Seal the flat lid of an electronics box on an outdoor machine against rain and dust, 200 a year. The lid and the rim under it are both 362 × 332 mm with 10 mm corners, and the rim's opening is 327 × 297. Sixteen M4 screws pass between them: from the centre, at x ±45 and ±135 on the lines y ±159, and at y ±45 and ±125 on the lines x ±174. Round each screw a metal spacer, 7 mm across and 2 mm long, sets the gap. The lid is opened for service and must seal again.

With the gap fixed at 2 mm, the thickness decides the squeeze. Closed-cell foam of 3 mm is pressed by a third: enough to follow a painted sheet rim, and it recovers when the lid comes off.

The outline follows rim and lid, so the gasket is one unbroken frame 17.5 mm wide, with no joint at the corners to leak. It is laser-cut, as foam this soft is hard to machine.

The sixteen holes are 7.3 mm and go round the spacers, not just the screws, so no foam is trapped under a spacer to upset the gap. They lie toward the outside of the frame. That leaves nearly 7 mm of whole foam between each hole and the opening, so water that creeps in along a screw is still outside the seal.

The part in OpenSCAD (millimetres):

```openscad
// Lid gasket.

$fn = 96;

SHEET_T = 1.5;
PANEL_PLAY = 0.3;
BOX_L = 330;
BOX_W = 300;
BOX_RIM = 16;
GASKET_T = 3;
LIMITER_D = 7;
SCREW_IN = 9;                                 // from a wall to the screws in its rim

sides = [-135, -45, 45, 135];
ends = [-125, -45, 45, 125];

thickness = GASKET_T;
hole = LIMITER_D + PANEL_PLAY;

module rounded_rectangle(length, width, r) {
    offset(r = r)
        square([length - 2 * r, width - 2 * r], center = true);
}

module lid_screws() {
    for (s = [-1, 1]) {
        for (x = sides)
            translate([x, s * (BOX_W / 2 + SCREW_IN)])
                children();
        for (y = ends)
            translate([s * (BOX_L / 2 + SCREW_IN), y])
                children();
    }
}

module lid_plate(hole) {
    difference() {
        rounded_rectangle(BOX_L + 2 * BOX_RIM, BOX_W + 2 * BOX_RIM, 10);
        lid_screws()
            circle(d = hole);
    }
}

linear_extrude(height = thickness)
    difference() {
        lid_plate(hole);
        rounded_rectangle(BOX_L - 2 * SHEET_T, BOX_W - 2 * SHEET_T, 3);
    }
```
